- The top of a humanoid's head. It covers the sensors and holds the depth camera.
- Datum: top face of the sensor plate, z = 0, on the robot's middle plane. The face looks toward -y.
- Sensor plate: 120 mm wide, y = -60 to 84, with screw holes at (±48, -48) and (±46, 30), for screws from below.
- Camera: 120 × 28 mm with round ends, 27 mm deep. Its front is at y = -122 and its middle at z = -29.5. Mass 107 g.
- Camera lugs: two M3 clearance holes at x = ±22.5, y = -89, top face at z = -23.5.
- Lower edge: meets the head's other covers along a line that rises from z = -50.5 at y = -95, through -24.5 at y = -20, to -5.5 at y = 112.
- Indoors; knocks in handling.
- 200 a year.

The crown opens downward, while the camera looks out to the front. A mould would need a slide for that window, which 200 a year doesn't repay. I sinter it in PA12, then smooth and paint it.

It is a dome that rises 55.5 mm above the plate. Its wall is 2.5 mm thick, and grows to 5 mm at the very top. A brow, 136 mm wide and 46 mm high, stands out in front and surrounds the camera. The window has 0.3 mm of play all round, so the camera slides in from the front.

Six posts, 9 mm thick, grow down from the roof. Four end on the sensor plate and two on the camera's lugs. Each has a 2.3 mm hole, 9 mm deep, for a 2.9 mm tapping screw from below, so no screw shows outside.

The posts end inside the wall's thickness and leave the outer surface smooth. The lower edge is cut along the given line.

The part in FreeCAD (millimetres):

```python
"""Crown.

Heights in the program count from the floor: the brief's z = 0 is at 1656.5 here.
The finished solid is laid flat for the powder bed. Its origin is the head's nod axis, which lies at y = -32, z = -156.5 from the brief's datum, and it is turned by -13 degrees about x.
"""

import math
import FreeCAD as App
import Part
from FreeCAD import Vector

SHELL = 2.5
NOD_Y = -32
NOD_Z = 1500
CROWN = [(1598, 76, -110, 94, 2.3), (1636, 78, -110, 97, 2.3), (1658, 77, -108, 94, 2.3), (1680, 68, -97, 78, 2.3), (1697, 51, -74, 55, 2.2), (1708, 27, -44, 24, 2.1)]
CROWN_TOP = (1712, 7, -18, -2, 2)
CROWN_RIM = [(-130, 1602), (-95, 1606), (-60, 1621), (-20, 1632), (20, 1637), (60, 1645), (112, 1651)]
BROW_W, BROW_H, BROW_Y, BROW_Z = 136, 46, -121, 1627
CAMERA = (120, 26, 28)
SENSOR_PLATE_Z = 1654
SENSOR_PLATE_T = 2.5


def rod(d, start, length):
    return Part.makeCylinder(d / 2, length, Vector(*start))


def hermite(first, last, rise_first, rise_last, t, h):
    return [(1 + 2 * t) * (1 - t) ** 2 * a + t * (1 - t) ** 2 * h * p + t * t * (3 - 2 * t) * b + t * t * (t - 1) * h * q for a, b, p, q in zip(first, last, rise_first, rise_last)]


def span(run, s):
    """The index of the last entry of a rising list that is not above s."""
    return sum(r <= s for r in run) - 1


def spline(points, first, last):
    """A cubic spline through points at the parameters 0, 1, 2..., with the derivatives first and last at its ends."""
    n = len(points) - 1
    slopes, weights = [first], [0.0]
    for k in range(1, n):
        weight = 1 / (4 - weights[-1])
        slopes.append(((points[k + 1] - points[k - 1]) * 3 - slopes[-1]) * weight)
        weights.append(weight)
    slopes.append(last)
    for k in range(n - 1, 0, -1):
        slopes[k] = slopes[k] - slopes[k + 1] * weights[k]
    inner = [points[k] * 2 - points[k + 1] + (slopes[k] * 2 + slopes[k + 1]) * (1 / 3) for k in range(1, n)]
    poles = [points[0], points[0] + first * (1 / 3), *inner, points[-1] - last * (1 / 3), points[-1]]
    curve = Part.BSplineCurve()
    curve.buildFromPolesMultsKnots(poles, [4] + [1] * (n - 1) + [4], [float(k) for k in range(n + 1)], False, 3)
    return curve.toShape()


def oval(z, half, y0, y1, n):
    """The level outline at z. n: 2 an ellipse, 3 full, 6 nearly square."""
    mid, edges = (y0 + y1) / 2, []
    for high in (y1 - mid, y0 - mid):
        turns = [k * math.pi / 400 for k in range(401)]
        rise = [abs(math.sin(t)) ** (2 / n) if 0 < k < 400 else 0 for k, t in enumerate(turns)]
        fine = [Vector(half * math.copysign(abs(math.cos(t)) ** (2 / n), math.cos(t)), mid + high * r, z) for t, r in zip(turns, rise)]
        run = [0]
        for a, b in zip(fine, fine[1:]):
            run.append(run[-1] + (b - a).Length)
        points = [fine[0]]
        for k in range(1, 12):
            s = run[-1] * k / 12
            i = span(run, s)
            points.append(fine[i] + (fine[i + 1] - fine[i]) * ((s - run[i]) / (run[i + 1] - run[i])))
        points.append(fine[-1])
        way = Vector(0, math.copysign(run[-1] / 12, high), 0)
        edges.append(spline(points, way, way * -1))
    return Part.Wire(edges)


def upright(rows, wall=0, ends=(-1, -1), count=16):
    """A smooth solid up through rows (z, half, y0, y1, n). With a wall: the room inside, whose ends lie further in by ends."""
    if wall:
        near = [(rows[max(k - 1, 0)], rows[min(k + 1, len(rows) - 1)]) for k in range(len(rows))]
        rows = [[r[0], *(r[i] + wall * math.hypot(1, (b[i] - a[i]) / (b[0] - a[0])) * (1 if i == 2 else -1) for i in range(1, 4)), r[4]] for r, (a, b) in zip(rows, near)]
        rows[0][0] += ends[0]
        rows[-1][0] -= ends[1]
    steps = [math.hypot(b[0] - a[0], max(abs(v - u) for u, v in zip(a[1:4], b[1:4]))) for a, b in zip(rows, rows[1:])]
    rates = [[(v - u) / h for u, v in zip(a, b)] for a, b, h in zip(rows, rows[1:], steps)]
    slopes = [rates[0], *([2 * p * q / (p + q) if p * q > 0 else 0 for p, q in zip(a, b)] for a, b in zip(rates, rates[1:])), rates[-1]]
    run, sections = [0], []
    for step in steps:
        run.append(run[-1] + step)
    for i in range(count + 1):
        s = run[-1] * i / count
        k = min(span(run, s), len(steps) - 1)
        sections.append(oval(*hermite(rows[k], rows[k + 1], slopes[k], slopes[k + 1], (s - run[k]) / steps[k], steps[k])))
    return Part.makeLoft(sections, True, False, False, 8)


def largest(shape):
    """The piece itself, without the crumbs that a cut leaves beside it."""
    return max(shape.Solids, key=lambda s: s.Volume)


def crown_body(wall=0):
    """The dome and the brow that stands out of it."""
    dome = upright(CROWN if wall else [*CROWN, CROWN_TOP], wall, (-1, 1), 14)
    width, height, depth, front = BROW_W - 2 * wall, BROW_H - 2 * wall, 85 - 2 * wall, BROW_Y + wall
    brow = Part.makeBox(width, depth, height, Vector(-width / 2, front, BROW_Z - height / 2))
    brow = brow.makeFillet(17 - wall, [e for e in brow.Edges if abs(e.CenterOfMass.y - front - depth / 2) < 1e-3])
    brow = brow.makeFillet(6 - wall, [e for e in brow.Edges if abs(e.CenterOfMass.y - front) < 1e-3])
    return dome.fuse(brow).removeSplitter()


CROWN_SCREWS = [(-48, -48), (48, -48), (-46, 30), (46, 30)]
CAMERA_SCREWS = [(-22.5, BROW_Y + CAMERA[1] + 6), (22.5, BROW_Y + CAMERA[1] + 6)]  # two 2.9 mm tapping screws, 45 apart, through the M3 clearance holes of the camera's lugs
CAMERA_LUG_Z = BROW_Z + 6


def above_rim(top=1730):
    points = [Vector(-100, y, z) for y, z in CROWN_RIM]
    rim = Part.BSplineCurve()
    rim.interpolate(points)
    sides = Part.makePolygon([points[-1], Vector(-100, CROWN_RIM[-1][0], top), Vector(-100, CROWN_RIM[0][0], top), points[0]])
    return Part.Face(Part.Wire([rim.toShape(), *sides.Edges])).extrude(Vector(200, 0, 0))


def camera_room(play, start, end):
    """The camera's outline with play around it, drawn out between two places along y."""
    r = CAMERA[2] / 2 + play
    x = CAMERA[0] / 2 + play - r
    low, high = BROW_Z - r, BROW_Z + r
    edges = [
        Part.LineSegment(Vector(-x, start, low), Vector(x, start, low)).toShape(),
        Part.Arc(Vector(x, start, low), Vector(x + r, start, BROW_Z), Vector(x, start, high)).toShape(),
        Part.LineSegment(Vector(x, start, high), Vector(-x, start, high)).toShape(),
        Part.Arc(Vector(-x, start, high), Vector(-x - r, start, BROW_Z), Vector(-x, start, low)).toShape(),
    ]
    return Part.Face(Part.Wire(edges)).extrude(Vector(0, end - start, 0))


plate = SENSOR_PLATE_Z + SENSOR_PLATE_T
crown = largest(crown_body().cut(crown_body(SHELL)).common(above_rim()))
seats = [*[(x, y, plate) for x, y in CROWN_SCREWS], *[(x, y, CAMERA_LUG_Z) for x, y in CAMERA_SCREWS]]
post_room = crown_body(SHELL / 2)
posts = [largest(rod(9, seat, 1720 - seat[2]).common(post_room)) for seat in seats]
crown = crown.fuse(posts).removeSplitter()
crown = crown.cut([rod(2.3, seat, 9) for seat in seats])
crown = crown.cut(camera_room(0.3, -130, BROW_Y + CAMERA[1] + 0.5)).removeSplitter()

# drawn as it lies in the powder bed
result = crown.translated(Vector(0, -NOD_Y, -NOD_Z)).rotated(Vector(0, 0, 0), Vector(1, 0, 0), -13)
Part.show(result)
```
